- Job: keep dust out of the space between a camera's lens and its front window.
- Datum: flat back face of the front ring, z = 0; the lens lies behind, at negative z.
- Front ring: Ø12.4 opening on the lens axis. Two screw bosses, Ø5.4, stand on its back 12.7 mm above and below the axis.
- Lens module: a fixed rim, Ø12.4 inside and Ø15 outside, faces forward at z −1.5.
- Inside the rim a Ø11.8 barrel moves to focus and comes forward to z −0.9. Nothing may touch it.
- No load but its own squeeze, which should stay light on the lens.
- Indoors, household dust, warm electronics nearby.
- 100,000 a year.

The gap to close is 1.5 mm and should be filled gently, so the gasket is soft foam. A flat ring from self-adhesive sheet, cut on a steel-rule die, needs no mould.

At 2 mm thick it is squeezed by 0.5 mm, a quarter of its height. That takes up scatter between ring and lens without a hard push on the module.

It seals on the fixed rim, since foam on the barrel would hinder focusing. The hole is Ø13.2, which leaves 0.7 mm all round the barrel and still covers the outer 0.9 mm of the rim. It is also wider than the front opening, so it can't show in the picture.

The outside is Ø19. That gives a ring 2.9 mm wide to stick to the front part, and passes the screw bosses by 0.5 mm.

The model, in CadQuery:

```python
"""Dust gasket, not yet squeezed.

Its lens side lies on z = 0 here. The face at z = 2 sticks to the front ring, where the brief has its z = 0.
"""

import cadquery as cq

GASKET_D, GASKET_HOLE, GASKET_T = 19, 13.2, 2  # seals on the lens module's fixed rim, 0.7 clear of the barrel

result = cq.Workplane("XY").circle(GASKET_D / 2).circle(GASKET_HOLE / 2).extrude(GASKET_T)
```
